Push-in connection for 6 mm air tube: this part anchors everything in a moulded plastic outlet. Measure inward from its mouth.
- Outlet: glass-filled PBT, 14.2 mm outside, with a hole 11.1 mm across and 8 mm deep. The mouth stands 1.8 mm out of it. The shop can use an ultrasonic press.
- Toothed grab ring, 9.5 mm across and 0.2 thick, resting at 6.8 so that it can't move toward the mouth.
- Behind it a pressed back ring, 9.62 h6, 2.8 long.
- Release ring in the mouth: neck 8.4, four springy barbs 9.3 across that catch at 3.2, with 1 mm of push. The barbs reach to 5.6 when pushed.
- At 10 bar the tube pushes out with 28 N, plus any tug by hand.
- 3,000 a year.

The tube's pull goes through the grab ring to this sleeve and then into plastic, so I want a metal seat inside and a good key outside. It is turned in brass, 11.35 mm across its knurl and 9.8 mm long, and nickel plated.

From the mouth the bore is 8.6 mm, which passes the release ring's neck. A groove of 9.6 mm from 3.2 to 6 catches the barbs and gives them their 1 mm of push. Next is a land 0.8 mm long: the grab ring bears on its far face at 6.8. From there to the inner end the bore is 9.6 mm, so grab ring and back ring go in from behind, and the tube can never pull them out through the mouth.

The outside is knurled, and the sleeve is pressed in under ultrasound, which melts the plastic round it. A groove 10.8 mm across lies over the land, where the wall is thickest; the melted plastic has to fill it to lock the sleeve lengthwise. So the knurl is 11.35 mm over its crests and 0.2 deep: in the 11.1 mm hole it melts about 10 mm³ of plastic, and groove and knurl together take 7.6. At 11.2 mm the crests would melt only about 1.6 mm³, and the groove alone takes 4.1; at 11.4 mm over 8 mm³ would be left over, with no room for it at the bottom of the hole. The thinnest wall is 0.6 mm, at both edges of that groove, where the bore widens to 9.6; elsewhere it is at least 0.87 mm, measured over the knurl.

The model, in CadQuery:

```python
"""Tube sleeve. Its mouth on z = 0, the rest below. Grab ring and back ring go in from the other end; its outside is knurled, but drawn smooth."""

import cadquery as cq

MOUTH = 0.3
OUTLET_D = 14.2
CARTRIDGE_D, CARTRIDGE_X = 11.35, (14, 23.8)  # over the crests of a knurl 0.2 deep, whose melt fills the groove; the outlet's hole is 11.1
CARTRIDGE_BORE = 8.6
CARTRIDGE_WIDE = 9.6
BARB_GROOVE = (3.2, 6)
GRAB_SEAT = 6.8
ANCHOR_D = 10.8  # groove for the outlet's melted plastic

CARTRIDGE_L = CARTRIDGE_X[1] - CARTRIDGE_X[0]


def ring(bore, d, z0, z1):
    """A ring from z0 up to z1; a disc if it has no bore."""
    section = cq.Workplane("XY", origin=(0, 0, z0)).circle(d / 2)
    if bore:
        section = section.circle(bore / 2)
    return section.extrude(z1 - z0)


sleeve = (
    ring(CARTRIDGE_BORE, CARTRIDGE_D, -CARTRIDGE_L, 0)
    .faces(">Z").edges().chamfer(MOUTH)
    .faces("<Z").edges(cq.selectors.RadiusNthSelector(-1)).chamfer(MOUTH)
    .cut(ring(0, CARTRIDGE_WIDE, -BARB_GROOVE[1], -BARB_GROOVE[0]))
    .cut(ring(ANCHOR_D, OUTLET_D, -GRAB_SEAT, -BARB_GROOVE[1]))
    .cut(ring(0, CARTRIDGE_WIDE, -CARTRIDGE_L, -GRAB_SEAT))
    .faces("<Z").edges(cq.selectors.RadiusNthSelector(0)).chamfer(0.1)
)

result = sleeve
```
